In a bag gripper two cross beams, side by side, hang under two lengthwise beams. Between them the jaws' air cylinders swing. Each beam carries one side of both cylinders' pivots and one bearing of each jaw's shaft.

From the middle of the beam's top face:
- the lengthwise beams' M8 screws come down at x = ±41 and ±91;
- the jaw shafts lie at x = ±172, z = -84.1, in pillow blocks 33.3 mm high with M10 bolts 95 mm apart;
- the cylinder pivots lie at x = ±283.5, z = -19.1; each is a 10 mm shoulder screw in a bush of 12 mm outside diameter, 15 long;
- the shoulder leaves 26 mm for beam and play.

Each pivot pushes with up to 1,250 N along x, and the shaft's bearing pushes back. 400 beams a year.

The pillow blocks set the depth: 84.1 - 33.3 = 50.8 mm. The shoulder screws set the width, and 25.4 mm leaves them a little play. Both are stock sizes of 6061 flat bar, so the beam is sawn to length and only drilled, tapped and reamed.

Cylinder and shaft push against each other through the beam, 65 mm apart in height. That bends it with 1,250 N x 65 mm = 81 N m, about 7 MPa in the full section and 11 MPa beside the bearing screws' threads.

At 604 mm long it leaves 12.5 mm of metal beyond each pivot bore. The 12 mm bores are reamed right through from the side, and the bushes are pressed in. Four M8 threads from above are 22 mm deep; four M10 from below are 24 mm deep, for the pillow blocks. The beam is the same turned end for end, so one piece serves both places.

The model, in CadQuery:

```python
"""Middle beam."""

import math
import cadquery as cq

GRIP_PLATE = (228.6, 260, 19.05)
BLUE_BEAM, BLUE_X = (88.9, 570, 50.8), 66
END_BEAM = (476, 38.1, 50.8)
MID_BEAM = (604, 25.4, 50.8)
BEAM_TOP = -GRIP_PLATE[2] - BLUE_BEAM[2]
BEAM_BOTTOM = BEAM_TOP - END_BEAM[2]
PILLOW_HEIGHT = 33.3
PILLOW_BOLTS = 95
YOKE_BUSH = (10, 12, 15)
JAW_X = 172
JAW_Z = BEAM_BOTTOM - PILLOW_HEIGHT
LEVER = 66
LEVER_ANGLE = 80
CYLINDER_REACH = 110
YOKE = (76, 84, 20)
FINE_PITCH = {14: 1.5}  # plugs and couplings
PITCH = {3: 0.5, 4: 0.7, 5: 0.8, 6: 1, 8: 1.25, 10: 1.5, 12: 1.75, 16: 2, 20: 2.5} | FINE_PITCH
TAP_DRILL = {3: 2.5, 4: 3.3, 5: 4.2, 6: 5, 8: 6.8, 10: 8.5, 12: 10.2, 14: 12.5, 16: 14, 20: 17.5}


def polar(length, angle, start=(0, 0)):
    return start[0] + length * math.cos(math.radians(angle)), start[1] + length * math.sin(math.radians(angle))


def under_thread(m):
    return 3 * PITCH[m]


def tapped(m, depth):
    """Sizes of a tapped hole for cboreHole: the thread, with the tap drill running on below it."""
    return TAP_DRILL[m], m, depth, depth + under_thread(m)


BEAM_TAPS = [(side * BLUE_X + i * 50 / 2, 0) for side in (1, -1) for i in (1, -1)]
PILLOW_TAPS = [(side * JAW_X + i * PILLOW_BOLTS / 2, 0) for side in (1, -1) for i in (1, -1)]
LEVER_PIN = polar(LEVER, LEVER_ANGLE)
CYLINDER_X, CYLINDER_Z = JAW_X + LEVER_PIN[0] + CYLINDER_REACH, JAW_Z + LEVER_PIN[1]
YOKE_X = CYLINDER_X - YOKE[2] / 2
MID_BORES = [(side * YOKE_X, CYLINDER_Z - BEAM_TOP) for side in (1, -1)]

result = (
    cq.Workplane("XY")
    .box(*MID_BEAM)
    .translate((0, 0, -MID_BEAM[2] / 2))
    # blue beam screws
    .faces(">Z")
    .workplane(origin=(0, 0, 0))
    .pushPoints(BEAM_TAPS)
    .cboreHole(*tapped(8, 22))
    # bearing screws
    .faces("<Z")
    .workplane(origin=(0, 0, 0))
    .pushPoints(PILLOW_TAPS)
    .cboreHole(*tapped(10, 24))
    # trunnion bushes
    .faces("<Y")
    .workplane(origin=(0, 0, 0))
    .pushPoints(MID_BORES)
    .hole(YOKE_BUSH[1], MID_BEAM[1] + 1)
)
```
